This lid closes the oil-filled gearbox at a robot's elbow and carries the rolling forearm.

Coordinates (y, z) from the forearm's axis; depths forward from the joint face.
- Case rim: y −81 to 140, z −214 to 89. Elbow housing at y −52 below z −86.
- Six M6 threads in the case: (−40, −182), (−40, −120), (−10, −205), (40, −205), (114, −164), (124, −78).
- Four M6 screws from behind, reaching 12 mm: (±62, 45), (71, −24), (−70, −24).
- 6 mm dowels: (0, 76), (15, −205).
- Two bearings, 110 outside, at 0–16 and 19–35; oil seal, 125 outside, at 38–45. Forearm turns at 47.
- Idler stud at (29.8, −111): 14 mm end, 9 long; 20 mm spacer, 1 proud.
- Pinion cap at (63.9, −170.6): 36 mm spigot, 14 long; 62 mm flange; three M5 on 24 mm radius, at 90°, 210°, 330°.
- Oil filled and drained from the front.
- Tilt 680 N m. 100 yearly.

The lid has two jobs of different depth. Round the forearm's axis it must hold two bearings and a seal, so a nose 45 mm deep stands there, 2 mm short of the turning forearm. Over the gears it only closes the room, and 13 mm is enough for stud, screws and plugs.

Such a change of depth would waste most of a block. I have it sand-cast in A356, with the bearing hole cast at about 98 mm and no core, and mill the seats.

The tilt passes into the lid through both bearings. Their 110 mm seats are bored from both sides and leave a lip 3 mm wide between the outer rings, which sets their distance.

The stud's hole is blind, 10 mm deep, so oil cannot get out there. Round the pinion cap a boss gives a flat seat 14 mm in front of the joint face, and a tapered mouth lets the cap's O-ring slide in. Two M6 plug holes, one low and one high, serve to drain and fill.

CAD program (CadQuery, mm):

```python
"""Gearbox lid. x points forward; the forearm's axis lies at y 0, z 250, and the joint face at x 183."""

import math
import cadquery as cq

PITCH = {5: 0.8, 6: 1}
CLEARANCE = {6: 6.6}
COUNTERBORE = {6: 11}
DRAFT = 1.5
STOCK = 3
LEAD_IN = 0.5
PLUG = 6


def polar(radius, angles, centre=(0, 0)):
    return [(centre[0] + radius * math.cos(math.radians(a)), centre[1] + radius * math.sin(math.radians(a))) for a in angles]


def about_v(*half):
    return [*half, *((-u, v, r) for u, v, r in reversed(half))]


def centres(teeth_a, teeth_b):
    return MODULE * (teeth_a + teeth_b) / 2


def other_leg(hypotenuse, leg):
    return math.sqrt(hypotenuse ** 2 - leg ** 2)


ELBOW_RISE = 250
J4_AXIS = (0, ELBOW_RISE)  # the forearm's axis
MODULE = 1.25
J4_PINION, IDLER, HOLLOW_GEAR = 22, 88, 96  # teeth
BEARING_OUTER, BEARING_WIDTH = 110, 16
SEAL_OUTER, SEAL_WIDTH = 125, 7
LID_FACE = 183
LID_T = 13
LID_FRONT = 228
LID_TOP = LID_FACE + LID_T
GEARBOX_HEAD = about_v((46, 166, 8), (81, 208, 8), (81, 298, 8), (46, 339, 8))
LID_NOSE = about_v((34, 178, 6), (69, 224, 6), (69, 284, 6), (34, 321, 6))
GEARBOX_LOBE = [(-50, 36, 8), (104, 36, 25), (140, 104, 25), (140, 178, 25), (70, 250, 8), (-50, 250, 8)]
IDLER_AT = (30, ELBOW_RISE - other_leg(centres(IDLER, HOLLOW_GEAR), 30))
MOTOR_AT = polar(centres(IDLER, J4_PINION), [-60], IDLER_AT)[0]
STUD_THROW = 0.2
STUD_D = 14
CAP_THROW = 0.5
CAP_D = 36
STUD_AT, CAP_AT = (IDLER_AT[0] - STUD_THROW, IDLER_AT[1]), (MOTOR_AT[0] - CAP_THROW, MOTOR_AT[1])
CAP_CIRCLE, CAP_ANGLES = 24, (90, 210, 330)
CAP_LEVEL = LID_TOP + 1
LID_BOLTS = [(-40, 68), (-40, 130), (-10, 45), (40, 45), (114, 86), (124, 172)]
LID_TIE_BOLTS = [(-62, 295), (62, 295), (71, 226), (-70, 226)]
LID_DOWELS = [(0, 326), (15, 45)]
GEARBOX_PORTS = [(24, 62), (92, 165)]  # the oil is drained at the first and filled up to the second
SPINDLE_SHOULDER = LID_FACE + 2 * BEARING_WIDTH + 3


def outline(corners):
    """A sketch from corners (u, v, radius)."""
    points = [(u, v) for u, v, r in corners]
    sketch = cq.Sketch().polygon([*points, points[0]])
    for u, v, r in corners:
        sketch = sketch.vertices(cq.selectors.NearestToPointSelector((u, v, 0))).fillet(r).reset()
    return sketch


def bores(points, profile):
    """Round tools along x at points (y, z), from a profile of (radius, x)."""
    tool = (
        cq.Workplane("XZ")
        .polyline([(0, profile[0][1]), *profile, (0, profile[-1][1])])
        .close()
        .revolve(360, (0, 0, 0), (0, 1, 0))
        .val()
    )
    return cq.Workplane("YZ").pushPoints(points).eachpoint(lambda loc: tool.moved(loc), True)


def tapped(size, level, way, reach):
    """The profile of a thread two pitches longer than the bolt's reach, and of its core; `way` points out of the hole."""
    r, pitch = size / 2, PITCH[size]
    end = level - way * (reach + 2 * pitch)
    return [(r, level), (r, end), (r - pitch / 2, end), (r - pitch / 2, end - way * 2 * pitch)]


# the cast form
head = (
    cq.Workplane("YZ", origin=(LID_FACE - STOCK, 0, 0))
    .placeSketch(
        outline([(u * 1.01, ELBOW_RISE + (v - ELBOW_RISE) * 1.01, r) for u, v, r in GEARBOX_HEAD]),
        outline(LID_NOSE).moved(cq.Location(cq.Vector(0, 0, LID_FRONT - LID_FACE + 2 * STOCK))),
    )
    .loft()
)
lobe = (
    cq.Workplane("YZ", origin=(LID_FACE - STOCK, 0, 0))
    .placeSketch(outline(GEARBOX_LOBE))
    .extrude(LID_T + STOCK, taper=DRAFT)
    .faces(">X")
    .edges()
    .fillet(3)
)
cap_boss = (
    cq.Workplane("YZ", origin=(LID_FACE, *CAP_AT))
    .circle(31)
    .extrude(CAP_LEVEL - LID_FACE, taper=DRAFT)
)
lid = head.union(lobe).union(cap_boss)

# the joint face and the front
lid = lid.intersect(
    cq.Workplane("YZ", origin=(LID_FACE, 30, 187.5)).rect(240, 315).extrude(LID_FRONT - LID_FACE)
)

# seats for the spindle's two bearings and the seal
bearing_r, seal_r = BEARING_OUTER / 2, SEAL_OUTER / 2
lid = lid.cut(bores([J4_AXIS], [
    (bearing_r + LEAD_IN, LID_FACE),
    (bearing_r, LID_FACE + LEAD_IN),
    (bearing_r, LID_FACE + BEARING_WIDTH),
    (51, LID_FACE + BEARING_WIDTH),
    (51, SPINDLE_SHOULDER - BEARING_WIDTH),
    (bearing_r, SPINDLE_SHOULDER - BEARING_WIDTH),
    (bearing_r, SPINDLE_SHOULDER - LEAD_IN),
    (bearing_r + LEAD_IN, SPINDLE_SHOULDER),
    (57, SPINDLE_SHOULDER),
    (57, LID_FRONT - SEAL_WIDTH),
    (seal_r, LID_FRONT - SEAL_WIDTH),
    (seal_r, LID_FRONT - LEAD_IN),
    (seal_r + LEAD_IN, LID_FRONT),
]))

# the idler's stud
lid = lid.cut(bores([STUD_AT], [
    (12, LID_FACE),
    (12, LID_FACE + 1),
    (STUD_D / 2 + LEAD_IN, LID_FACE + 1),
    (STUD_D / 2, LID_FACE + 1 + LEAD_IN),
    (STUD_D / 2, LID_FACE + 10),
]))

# the cap's bore, with a taper of 30 degrees, for an O-ring that slides in
lid = lid.cut(bores([CAP_AT], [
    (CAP_D / 2, LID_FACE - 1),
    (CAP_D / 2, CAP_LEVEL - 1.5),
    (CAP_D / 2 + 1.5 * math.tan(math.radians(30)), CAP_LEVEL),
]))
lid = lid.cut(bores(polar(CAP_CIRCLE, CAP_ANGLES, CAP_AT), tapped(5, CAP_LEVEL, 1, 16 - 7)))

# bolts, dowels and oil ports
lid = lid.cut(bores(LID_BOLTS, [
    (CLEARANCE[6] / 2, LID_FACE),
    (CLEARANCE[6] / 2, LID_FACE + 8),
    (COUNTERBORE[6] / 2, LID_FACE + 8),
    (COUNTERBORE[6] / 2, LID_FACE + 8 + 7),
]))
lid = lid.cut(bores(LID_TIE_BOLTS, tapped(6, LID_FACE, -1, 70 - 58)))
lid = lid.cut(bores(LID_DOWELS, [(6 / 2, LID_FACE), (6 / 2, LID_FACE + 16 / 2 + 1)]))
lid = lid.cut(bores(GEARBOX_PORTS, [(PLUG / 2, LID_FACE), (PLUG / 2, LID_TOP)]))

result = lid
```
